Nine forked joints in a three-finger gripper each need a pin, which makes 3,600 a year. The fork's outer faces are 10.5 mm apart, and each cheek holds a bronze bush, bored 5 mm and 2.5 mm long, flush with its outer face. Between the cheeks swings a link 4 mm thick with a bush of the same bore. The link loads the pin with up to 350 N at its middle, through a million slow swings in dry indoor air, and a fitter must be able to take the joint apart from either side without a press.

No press is allowed, so the pin runs free in all three bushes: 4.97 mm in bores of 5 mm. It can turn as it likes, which spreads the wear round it.

It is turned from 420 stainless, hardened and ground, because the bronze should be the part that wears. The bush centres are 8 mm apart, so 350 N at the middle gives 350 × 8/4 = 700 N mm. On a section of 12 mm³ that is 58 MPa.

Each end has a groove, 4 mm in diameter and 0.75 mm wide, for an E-clip 0.7 mm thick. The inner edges of the grooves are 10.7 mm apart, 0.1 mm clear of each outer face. Beyond each groove a collar 1.25 mm long, with its end chamfered, holds the clip, which makes the pin 14.7 mm long. The ends are alike, so either clip can come off first.

CAD program (OpenSCAD, mm):

```openscad
// Link pin.

$fn = 96;

LEAD_IN = 0.3;
PIN_D = 5;
PIN_RUN = 0.03;
SHANK_D = PIN_D - PIN_RUN;
PLAY = 0.1;
LINK_W = 12.5;
ARM_W = 2;
CLIP_GROOVE = 4;
GROOVE_W = 0.75;
PIN_END = 2.1;
LINK_PIN_GRIP = LINK_W - ARM_W;

// A round piece about z from its outline: [diameter, z].
module turned(outline) {
    rotate_extrude()
        polygon([for (p = outline) [p[0] / 2, p[1]]]);
}

// The outline of a pin's end beyond the face at z: a groove for an E-clip, and a chamfer.
function clip_end(z, way) =
    let (
        steps = [
            [SHANK_D, PLAY],
            [CLIP_GROOVE, PLAY],
            [CLIP_GROOVE, PLAY + GROOVE_W],
            [SHANK_D, PLAY + GROOVE_W],
            [SHANK_D, PIN_END - LEAD_IN],
            [SHANK_D - 2 * LEAD_IN, PIN_END],
            [0, PIN_END]
        ],
        last = len(steps) - 1
    )
    [for (i = [0:last])
        let (p = steps[way > 0 ? i : last - i])
        [p[0], z + way * p[1]]];

grip = LINK_PIN_GRIP;

turned(concat(clip_end(-grip / 2, -1), clip_end(grip / 2, 1)));
```
